Four of these hang a drone's spray tank between its legs. Datum: where a leg's axis crosses the level top of the tank's ledge.

- **Leg:** 20 mm tube, leaning 19 degrees toward the tank as it rises. A 4.2 mm cross hole, fore and aft, lies 22 mm up the leg.
- **Tank:** an M6 bolt comes up vertically, 37.3 mm inboard of the datum. A 10 mm steel sleeve round it ends at the ledge's level and takes the preload against your part. The lock nut is 10 mm across flats and can't be reached with a second spanner.

Tank, liquid and batteries weigh about 16 kg: 40 N on each clamp, or 200 N in a landing at 5 g. The clamp must not rock on the leg. Expect vibration and chemicals. Quantity: 16,000 a year.

The load hangs beside the leg, so the part is a level foot on a boss that follows the leg. Both are one moulding in glass-filled nylon.

In a 5 g landing the foot bends at the boss with 200 N x 22.7 mm = 4.5 N m. A plain 4 mm foot, 27 mm wide there, would see about 60 MPa. Two upright gussets between foot and boss take most of that. They also stand close on either side of the nut and keep it from turning, so the bolt is driven from below with one tool.

The boss is 38 mm long and reamed to 20.1 mm. The last 0.1 mm of play is closed by a slit on the outer side, drawn shut by two M3 screws through lugs. An M4 bolt through the leg's cross hole carries the weight, so nothing hangs on friction.

The mould opens along the leg, which lets one core form both bore and slit. Two side slides form the lugs and the cross holes. The M6 hole leans 19 degrees from the mould's draw, so it is drilled afterwards.

The model, in CadQuery:

```python
"""Tank clamp. The origin is the datum, but z runs up the leg, so the level foot lies tilted by 19 degrees; the tank is toward -y."""

import math
import cadquery as cq

ARM_Z = 480                                   # arm axes above the floor
DRAFT = 0.6
M3_CLEAR = 3.4
M4_CLEAR = 4.5
M6_CLEAR = 6.4
TUBE_FIT = 0.1
BODY_KNEE = -24
LEG_D = 20
LEG_SPLAY = 19
SKID_Y = 256
FOAM_D = 32
FITTING_D = 27
FITTING_FLAT = 14
FLANGE_T = 4
PAD_Z = ARM_Z + BODY_KNEE
LEG_LENGTH = (PAD_Z - FOAM_D / 2) / math.cos(math.radians(LEG_SPLAY))
PAD_Y = SKID_Y - LEG_LENGTH * math.sin(math.radians(LEG_SPLAY))
PINCH_SLIT, PINCH_Y, PINCH_LUG, PINCH_HALF = 1.6, 16.5, 8, 5   # the boss is slit, and drawn shut by two screws through lugs
CLAMP_PINCHES = (14, 30)
TANK_Z = 210
LEDGE = 26
CLAMP_SCREW_Y, CLAMP_HEIGHT, CLAMP_BOLT = 143, 38, 22


def tan(angle):
    return math.tan(math.radians(angle))


def inset(points, depth):
    """An anticlockwise outline moved inward, with mitred corners."""
    corners, moved = [cq.Vector(*p) for p in points], []
    for before, here, after in zip(corners[-1:] + corners, corners, corners[1:] + corners[:1]):
        a, b = (cq.Vector(0, 0, 1).cross(way).normalized() for way in (here - before, after - here))
        moved.append(here + (a + b) * (depth / (1 + a.dot(b))))
    return [(p.x, p.y) for p in moved]


def rib(a, b, tip, root, thickness):
    """A rib from a to b in plan, which thickens from its tip to its root."""
    way = cq.Vector(*b) - cq.Vector(*a)
    side, thin, thick = cq.Vector(0, 0, 1).cross(way), thickness / 2, thickness / 2 + abs(tip - root) * tan(DRAFT)
    return (
        cq.Workplane(cq.Plane(origin=(*a, 0), xDir=side, normal=way))
        .polyline([(-thin, tip), (thin, tip), (thick, root), (-thick, root)])
        .close()
        .extrude(way.Length)
    )


LEG_BORE = LEG_D + TUBE_FIT
CLAMP_S = (PAD_Z - TANK_Z - LEDGE) / math.cos(math.radians(LEG_SPLAY))
CLAMP_Y = PAD_Y + CLAMP_S * math.sin(math.radians(LEG_SPLAY))
CLAMP_HOLE, GUSSET_X, GUSSET_T = (0, CLAMP_SCREW_Y - CLAMP_Y), 6.7, 2.4   # the tank bolt's nut lies between two gussets, which keep it from turning

# the level underside of the foot
LEVEL = cq.Plane(
    origin=(0, 0, 0),
    xDir=(1, 0, 0),
    normal=(0, math.sin(math.radians(LEG_SPLAY)), math.cos(math.radians(LEG_SPLAY))),
)
heel = CLAMP_HOLE[1] - 10

# a boss along the leg, with flats for a cross bolt
boss_length, boss_r = CLAMP_HEIGHT + 8, (FITTING_D + 0.6) / 2
boss = cq.Workplane(
    obj=cq.Solid.makeCone(boss_r, boss_r - boss_length * tan(DRAFT), boss_length, cq.Vector(0, 0, -8), cq.Vector(0, 0, 1))
)
clamp = (
    boss.union(rib((-FITTING_FLAT, 0), (FITTING_FLAT, 0), CLAMP_BOLT + 6, -8, 9))
    .intersect(cq.Workplane(LEVEL).box(200, 200, 200, centered=(True, True, False)))
)

# a level flange, drawn along the leg
plan = [(-10, heel), (10, heel), (15, -4), (15, 4), (-15, 4), (-15, -4)]
lean = cq.Vector(0, 0, FLANGE_T / math.cos(math.radians(LEG_SPLAY)))
outlines = [
    cq.Wire.makePolygon([LEVEL.toWorldCoords((x, y, 0)) + shift for x, y in inset(plan, depth)], close=True)
    for shift, depth in ((cq.Vector(0, 0, 0), 0), (lean, 0.2))
]
clamp = clamp.union(cq.Workplane(obj=cq.Solid.makeLoft(outlines, True)))
clamp = clamp.cut(
    cq.Workplane("YZ").pushPoints([(0, CLAMP_BOLT)]).circle(M4_CLEAR / 2).extrude(FITTING_FLAT + 6, both=True)
)

# two gussets
above_flange = cq.Workplane(LEVEL).workplane(offset=1).box(200, 200, 200, centered=(True, True, False))
above_slope = cq.Workplane(
    cq.Plane(origin=(0, -11, CLAMP_HEIGHT - 2), xDir=(1, 0, 0), normal=(0, -0.25, 1))
).box(200, 200, 200, centered=(True, True, False))
for x in (-GUSSET_X, GUSSET_X):
    gusset = rib((x, heel + 3), (x, -9), CLAMP_HEIGHT, -10, GUSSET_T)
    clamp = clamp.union(gusset.intersect(above_flange).cut(above_slope))

# a pair of lugs on the outer side of the boss at each height, each drawn toward its own side
for z in CLAMP_PINCHES:
    clamp = clamp.union(
        cq.Workplane("YZ")
        .pushPoints([((PINCH_Y + LEG_D / 2) / 2, z)])
        .slot2D(PINCH_Y - LEG_D / 2 + PINCH_LUG, PINCH_LUG)
        .extrude(PINCH_HALF, both=True, taper=1.5)
    )

# the slit begins beyond the first lug and widens toward the boss's mouth
clamp = clamp.cut(
    rib((0, LEG_D / 2 - 2), (0, PINCH_Y + PINCH_LUG), CLAMP_PINCHES[0] - 12, CLAMP_HEIGHT + 1, PINCH_SLIT)
)
clamp = clamp.cut(
    cq.Workplane("YZ")
    .pushPoints([(PINCH_Y, z) for z in CLAMP_PINCHES])
    .circle(M3_CLEAR / 2)
    .extrude(FITTING_FLAT, both=True)
)

clamp = clamp.cut(cq.Workplane("XY").circle(LEG_BORE / 2).extrude(2 * CLAMP_HEIGHT, both=True))   # reamed
clamp = clamp.cut(
    cq.Workplane(LEVEL).workplane(offset=FLANGE_T).pushPoints([CLAMP_HOLE]).circle(M6_CLEAR / 2).extrude(-8)
)

result = clamp
```
